A bundle of tubes and cables runs in an upright loop beside the lift of a wafer pod opener and follows it through 375 mm. This part holds the loop's fixed end, and a second, still bundle beside it. Sizes run from the housing's floor and the fixed leg's axis.

- Loop: 12 mm bundle, running upright. Its outer side lies 36 mm above the floor, level with the clamp on the moving lift.
- Still bundle: 10 mm, upright, 34 mm to the left, close to the floor.
- Each bundle is laid in from the open side and closed by a flat cap, 30 × 16 mm, with two M3 screws 19 mm apart.
- Floor: aluminium, 8 mm thick. Four M4 threads go right through it, 30 and 79 mm to the left, 35 mm apart in height.
- Room: housing wall 17.5 mm to the right, rail bed 90.5 mm to the left, rear cover 42 mm above the floor.
- Clean air, 5 to 30 °C. 300 a year.

Two bundles at different heights need two seats, and one milled piece of 6061-T6 gives both on a common foot.

The loop's post is 36 mm high, with a slot 12 mm wide and 11 mm deep in its top. That puts the fixed leg level with the clamp on the lift, so the loop bends in one plane. The second post is 14 mm high. Its 10 × 10 mm slot goes down to the foot, so the still bundle lies only 4 mm above the floor.

Both posts are 16 mm long, as the caps are. M3 threads, 6 mm deep, stand beside each slot.

The loop's slot is 1 mm shallower than its bundle. In a slot 12 mm deep the cap would close without squeezing the bundle, and the lift could drag the fixed end through. At 11 mm the bundle stands 1 mm proud of the post until the cap's screws press it down by that 1 mm, which grips it and leaves its outer side at 36 mm.

The housing's wall is close on the right, so the 102 × 50 mm foot reaches to the left, and its four M4 screws sit there. They are countersunk because the still bundle runs over two of them; cap heads would stand 4 mm up in its way.

Posts, slots and holes are milled from behind, then the foot's underside is faced. The piece is anodised.

CAD program (OpenSCAD, mm):

```openscad
// Hose anchor. The housing's floor stands upright: y runs out from it, x to the right from the fixed leg's axis,
// and z up from the foot's mid-height. Places in the housing have its own zero; ANCHOR_AT is taken off them.

$fn = 96;
eps = 0.01;

SIDES = [-1, 1];
HOUSING_T = 35;
FLOOR_T = 8;
FLOOR_Y = FLOOR_T - HOUSING_T;
GROUP_X = [105, 154];
UPPER_GROUP_Z = [517, 552];
CABLE_SLOT_AT = [150, -21];
GUIDE_TOP = 16;
BED_T = 10;
CARRIAGE_T = 10;
CARRIAGE_Y = FLOOR_Y + BED_T + GUIDE_TOP;
CARRIAGE_BACK = CARRIAGE_Y + CARRIAGE_T;
COMB_W = 28;
COMB_H = 16;
ANCHOR_END = -88;
ANCHOR_HALF = 25;
LOOP_X = [100, 184];  // the moving and the fixed leg of the lift's loop of tubes
LOOP_BUNDLE = 12;
LOOP_SQUEEZE = 1;  // the loop's bundle stands this proud of its slot, so that the cap grips it against the lift's pull
STAGE_BUNDLE = 10;
COUNTERSINK = 2.24;  // ISO 10642: the head across, in diameters

ANCHOR_AT = [LOOP_X[1], FLOOR_Y, (UPPER_GROUP_Z[0] + UPPER_GROUP_Z[1]) / 2];
ANCHOR_CAPS_AT = [
    [0, CARRIAGE_BACK - FLOOR_Y, 0],
    [CABLE_SLOT_AT[0] - LOOP_X[1], 4 + STAGE_BUNDLE, 0]
];
BUNDLES = [LOOP_BUNDLE, STAGE_BUNDLE];
SLOT_DEPTHS = [LOOP_BUNDLE - LOOP_SQUEEZE, STAGE_BUNDLE];

// M3 x 8 screws of the hose caps
CAP_SCREW_D = 3;
CAP_SCREW_PITCH = 0.5;
CAP_SCREW_LENGTH = 8;
CAP_SCREW_GRIP = 3;
CAP_SCREW_X = 9.5;

// M4 countersunk screws of the anchor
ANCHOR_SCREW_D = 4;
ANCHOR_SCREW_CLEARANCE = 4.5;
ANCHOR_SCREW_GRIP = 4;

thread_depth = ceil(2 * (CAP_SCREW_LENGTH - CAP_SCREW_GRIP + 1.5 * CAP_SCREW_PITCH)) / 2;

// A box between two values of each coordinate.
module block(x, y, z) {
    translate([x[0], y[0], z[0]])
        cube([x[1] - x[0], y[1] - y[0], z[1] - z[0]]);
}

// A hole towards the front (-y), from a face at the origin.
module drill(d, depth) {
    rotate([90, 0, 0])
        translate([0, 0, -eps])
            cylinder(d = d, h = depth + eps);
}

module countersink(d, depth) {
    rotate([90, 0, 0])
        translate([0, 0, -eps])
            cylinder(r1 = d / 2 + depth + eps, r2 = d / 2, h = depth + eps);
}

// A round-cornered rectangle.
module panel(w, h, r) {
    offset(r = r)
        square([w - 2 * r, h - 2 * r], center = true);
}

// Clearance hole, with its countersink.
module clear_hole() {
    drill(ANCHOR_SCREW_CLEARANCE, ANCHOR_SCREW_GRIP + eps);
    countersink(ANCHOR_SCREW_D, (COUNTERSINK - 1) * ANCHOR_SCREW_D / 2);
}

// Blind tapped hole, with the drill's run-out below the thread.
module tap() {
    drill(CAP_SCREW_D, thread_depth);
    drill(CAP_SCREW_D - CAP_SCREW_PITCH, thread_depth + 1.5 * CAP_SCREW_PITCH);
}

// The slot under a hose cap, with the cap's threads.
module tube_slot(bundle, depth) {
    block([-bundle / 2, bundle / 2], [-depth, eps], [-COMB_H / 2 - eps, COMB_H / 2 + eps]);
    for (s = SIDES)
        translate([s * CAP_SCREW_X, 0, 0])
            tap();
}

difference() {
    union() {
        translate([COMB_W / 4 + ANCHOR_END / 2, ANCHOR_SCREW_GRIP, 0])
            rotate([90, 0, 0])
                linear_extrude(ANCHOR_SCREW_GRIP)
                    panel(COMB_W / 2 - ANCHOR_END, 2 * ANCHOR_HALF, 3);
        for (cap_at = ANCHOR_CAPS_AT)
            block([cap_at[0] - COMB_W / 2, COMB_W / 2], [0, cap_at[1]], [-COMB_H / 2, COMB_H / 2]);
    }
    for (i = [0, 1])
        translate(ANCHOR_CAPS_AT[i])
            tube_slot(BUNDLES[i], SLOT_DEPTHS[i]);
    for (x = GROUP_X, z = UPPER_GROUP_Z)
        translate([x - ANCHOR_AT[0], ANCHOR_SCREW_GRIP, z - ANCHOR_AT[2]])
            clear_hole();
}
```
